Closes the front of a robot's spring balancer, takes the springs' thrust and guides the rod. Measured from the housing's front face:

- Housing: 154 mm bore, 6 deep; twelve M6 threads on a 163 mm circle; rim 177 mm across.
- Outer spring: 142 mm outside, 13 mm wire; its end sits 4 mm inside the face.
- Inner spring: 108 mm outside, 10 mm wire; its end sits 9 mm inside. The two must stay centred and apart.
- Rod: 25 mm, sliding in a bronze bush 32 mm outside and 50 long. The rod's spanner flats come to within 15 mm in front of the face and must not enter the bush.
- Thrust: up to 5.1 kN forward, varying with every arm movement. With the rod unhooked, its rear end rests on the housing's rear lid, and the springs still push the cap with about 1.1 kN; they go slack only 34 mm further out.
- Exposed to oil mist.
- One to each arm, 300 a year.

Every feature but the screw holes and the warning is round about the rod, so the cap is turned from 6061-T6 bar. Spigot and bush seat are cut in one chucking, which keeps the rod in line with the housing. Paint protects it.

The flange is 177 mm across and 14 thick. The bush starts flush with its outer face, 1 mm short of where the rod's flats arrive. Its other 36 mm lie inside, in a boss 48 mm across that passes freely through the inner spring's 88 mm.

Inside, the cap steps down. A spigot of 153.94 mm, 4 long, centres it in the housing and carries the outer spring. The next step, 114 mm, fits that spring's 116 mm inside and carries the inner spring 5 mm deeper. The last, 86 mm, centres the inner one. So neither spring can wander into the other.

Twelve M6 screws share 5.1 kN, 425 N each. Their heads are sunk 4 mm.

When these screws are undone, the springs throw the cap off, even with the rod unhooked, and a plain cap wouldn't show it. So a warning is engraved in its outer face, one line on each side of the bush: "SPRING-LOADED" and "OPEN ONLY IN A PRESS". The letters are 6 mm high and 0.5 mm deep, with strokes 1 mm wide, which stay legible under the paint. The balancer comes off the arm first, then the eye off the rod's front end: the cap would meet it after 10 mm, with the springs still pushing with 0.8 kN. The press holds the cap over the whole 34 mm, in closing as in opening, and the eye goes back on only when the cap is screwed down.

CAD program (CadQuery, mm):

```python
"""Balancer cap."""

import math
import cadquery as cq

CLEAR = {3: 3.4, 4: 4.5, 5: 5.5, 6: 6.6, 8: 9, 10: 11, 12: 13.5, 16: 18}
SINK = {4: 8, 5: 10, 6: 11, 8: 15, 10: 18, 12: 20}

CAN_R = 87
CAN_WALL = 11
CAP_THICK = 14
ROD_BUSH = (25, 32, 50)
SPRING_D = 142
SPRING_WIRE = 13
INNER_D = 108
INNER_WIRE = 10
SPRING_STEP = 5
SPRING_SPIGOT, INNER_SPIGOT = SPRING_D - 2 * SPRING_WIRE - 2, INNER_D - 2 * INNER_WIRE - 2
RUN = 0.06


def sleeve(outside, inside, c):
    """The profile of a stepped bush from lengths (diameter, from, to), widening upwards, with every outer corner chamfered."""
    points = []
    for d, z0, z1 in outside:
        points += [(d / 2 - c, z0), (d / 2, z0 + c), (d / 2, z1)]
    d, z0, z1 = outside[-1]
    points[-1:] = [(d / 2, z1 - c), (d / 2 - c, z1)]
    d, z0, z1 = inside
    return points + [(d / 2 + c, z1), (d / 2, z1 - c), (d / 2, z0 + c), (d / 2 + c, z0)]


# The middle lines of the warning's letters, as a cutter of 1 runs them; with its width they are 4 wide and 6 high.
LETTER_STEP = 5.5
LETTERS = {
    " ": [],
    "-": [[(0.5, 2.5), (2.5, 2.5)]],
    "A": [[(0, 0), (0, 5), (3, 5), (3, 0)], [(0.2, 2.5), (3, 2.5)]],
    "D": [[(0, 0), (0, 5), (2, 5), (3, 4), (3, 1), (2, 0), (0, 0)]],
    "E": [[(3, 5), (0, 5), (0, 0), (3, 0)], [(2.5, 2.5), (0, 2.5)]],
    "G": [[(3, 5), (0, 5), (0, 0), (3, 0), (3, 2.5), (1.5, 2.5)]],
    "I": [[(1.5, 0), (1.5, 5)]],
    "L": [[(0, 5), (0, 0), (3, 0)]],
    "N": [[(0, 0), (0, 5), (3, 0), (3, 5)]],
    "O": [[(0, 0), (0, 5), (3, 5), (3, 0), (0, 0)]],
    "P": [[(0, 0), (0, 5), (3, 5), (3, 2.5), (0, 2.5)]],
    "R": [[(0, 0), (0, 5), (3, 5), (3, 2.5), (0, 2.5)], [(3, 0), (1, 2.5)]],
    "S": [[(3, 5), (0, 5), (0, 2.5), (3, 2.5), (3, 0), (0, 0)]],
    "Y": [[(0, 5), (1.5, 2.5), (3, 5)], [(1.5, 0), (1.5, 2)]],
}


def groove(a, b, r0=0.5, r1=0.45, depth=0.5, over=1):
    """The cutter for one stroke from a to b: a slot with end radii r0 and r1."""
    dx, dy = b[0] - a[0], b[1] - a[1]
    length = math.hypot(dx, dy)
    s = (r0 - r1) / length
    c = math.sqrt(1 - s**2)
    return (
        cq.Workplane(cq.Plane((a[0], a[1], CAP_THICK - depth), (dx, dy, 0), (0, 0, 1)))
        .moveTo(r0 * s, -r0 * c)
        .lineTo(length + r1 * s, -r1 * c)
        .threePointArc((length + r1, 0), (length + r1 * s, r1 * c))
        .lineTo(r0 * s, r0 * c)
        .threePointArc((-r0, 0), (r0 * s, -r0 * c))
        .close()
        .extrude(depth + over)
        .val()
    )


def engraved(text, foot):
    """A line of text across the outer face, 0.5 deep. Each stroke ends a little narrower, inside the next, so that no two walls coincide."""
    start = -(LETTER_STEP * (len(text) - 1) + 3) / 2
    grooves = []
    for k, letter in enumerate(text):
        x = start + LETTER_STEP * k
        for stroke in LETTERS[letter]:
            points = [(x + px, foot + py) for px, py in stroke]
            grooves += [groove(a, b) for a, b in zip(points, points[1:])]
    return grooves


CAN_SPIGOT = 2 * (CAN_R - CAN_WALL) + 2
CAP_SPIGOT = 4
CAP = sleeve(
    [
        (48, CAP_THICK - ROD_BUSH[2], -CAP_SPIGOT - 2 * SPRING_STEP),
        (INNER_SPIGOT, -CAP_SPIGOT - 2 * SPRING_STEP, -CAP_SPIGOT - SPRING_STEP),
        (SPRING_SPIGOT, -CAP_SPIGOT - SPRING_STEP, -CAP_SPIGOT),
        (CAN_SPIGOT - RUN, -CAP_SPIGOT, 0),
        (2 * CAN_R + 3, 0, CAP_THICK),
    ],
    (ROD_BUSH[1], CAP_THICK - ROD_BUSH[2], CAP_THICK),
    1,
)

piece = cq.Workplane("XZ").polyline(CAP).close().revolve(360, (0, 0), (0, 1))

# warning
warning = engraved("SPRING-LOADED", 30) + engraved("OPEN ONLY IN A PRESS", -35)
piece = piece.cut(cq.Workplane("XY").newObject(warning))

# screws and their seats
piece = (
    piece.copyWorkplane(cq.Workplane("XY", origin=(0, 0, CAP_THICK)))
    .polarArray(163 / 2, 15, 360, 12)
    .cboreHole(CLEAR[6], SINK[6], 4)
)

result = piece
```
